Job: grip a film petal against its post, and lead the cord that pulls the petal open. Heights z are from the bench, r is the distance from the trap's axis.

The post's outer face is at r 20.5. It is 2.4 wide, narrows from z 30.3 to 0.9 at z 33.3, and has 0.9 holes, 1.7 deep, at z 27.8 and 18.8. Between it and your part lie two layers of 0.1 film with 1.0 holes at the same heights. Beside the post the film curls and must not be touched; below z 16.6 it is cut away.

The cord is two aramid threads of 0.2. It comes up from a point 21.4 out along the post's radius and 4.4 to one side, at z 8, and has to turn at about z 33.8, at least 3 outside the film. From there it spreads to two points, 19 to each side and 14 higher. It pulls down with 2 N and slides at every reset, so it must not chafe. We need fifteen a year, and they should be hard to see.

Studs under 1 mm and a smooth cord eye, in a piece that shouldn't show, suit clear resin printing.

The plate is 0.7 thick and has the post's outline, from z 16.8 to the nose at z 33.3. It presses the film right up to the creases and nowhere beside the post. Two studs, 0.8 across and 1.6 long, pass the film and reach 1.4 into the post. They carry the cord's load there, so it doesn't rest on glued film alone.

A horn rises from below the taper, where the plate still has its full width. Its eye stands at r 24.2, 3.7 outside the film's inner face. The 1.0 hole is rounded by 0.4 at both mouths, because the cord turns there under load.

The horn is weakest where its strut leaves the plate and is 0.76 thick: 2 N × 2.4 / (2.4 × 0.76² / 6) = 21 MPa.

The model, in CadQuery:

```python
"""Clamp strip. Drawn in place: z from the bench, the trap's axis at x = y = 0, and the post's radius along +y."""

import math
import cadquery as cq

FILM = 0.1
PETAL_R, VERTEX_Z = 20.5, 33.8  # the film's inner face on the post; height of the vertex
STUD_DROPS = (6, 15)
POST_W = 2.4
NOSE_W, NOSE_L = 0.9, 3  # post and strip taper to hold the film at the very vertex
NOSE_Z = VERTEX_Z - 0.5
STRIP_T, STRIP_FROM, STUD_D, STUD_L = 0.7, 16.8, 0.8, 1.6  # the studs carry the horn's load into the post
HORN, HORN_T, EYE_D, EYE_ROUND = 3.7, 1, 1, 0.4  # holds the reset cords off the vertex
STRIP_FACE = PETAL_R + 2 * FILM
STUDS = [(0, VERTEX_Z - drop) for drop in STUD_DROPS]


def tapered(bottom):
    """The face of a post or strip, from bottom to its nose."""
    half = [(POST_W / 2, bottom), (POST_W / 2, NOSE_Z - NOSE_L), (NOSE_W / 2, NOSE_Z)]
    return [*half, *[(-x, z) for x, z in reversed(half)]]


HORN_EYE = cq.Vector(0, PETAL_R + HORN, VERTEX_Z)

back, root = STRIP_FACE + STRIP_T, NOSE_Z - NOSE_L
strip = (
    cq.Workplane("XZ", origin=(0, STRIP_FACE, 0))
    .polyline(tapered(STRIP_FROM))
    .close()
    .extrude(-STRIP_T)
    .pushPoints(STUDS)
    .circle(STUD_D / 2)
    .extrude(STUD_L)
)
# The horn rises from under the taper to the eye, which is rounded at both mouths
horn = (
    cq.Workplane("YZ")
    .polyline([
        (back, root - 2.5),
        (HORN_EYE.y - 1.2, VERTEX_Z - HORN_T),
        (HORN_EYE.y, VERTEX_Z - HORN_T),
        (HORN_EYE.y, VERTEX_Z),
        (HORN_EYE.y - 1.8, VERTEX_Z),
        (back, root),
    ])
    .close()
    .extrude(POST_W / 2, both=True)
)
eye = cq.Workplane("XY", origin=HORN_EYE.toTuple())
strip = (
    strip.union(horn)
    .union(eye.circle(POST_W / 2).extrude(-HORN_T))
    .cut(eye.circle(EYE_D / 2).extrude(HORN_T, both=True))
)
strip = (
    strip.edges("%CIRCLE")
    .filter(lambda edge: math.isclose(edge.radius(), EYE_D / 2, rel_tol=1e-6))
    .fillet(EYE_ROUND)
)

result = strip
```
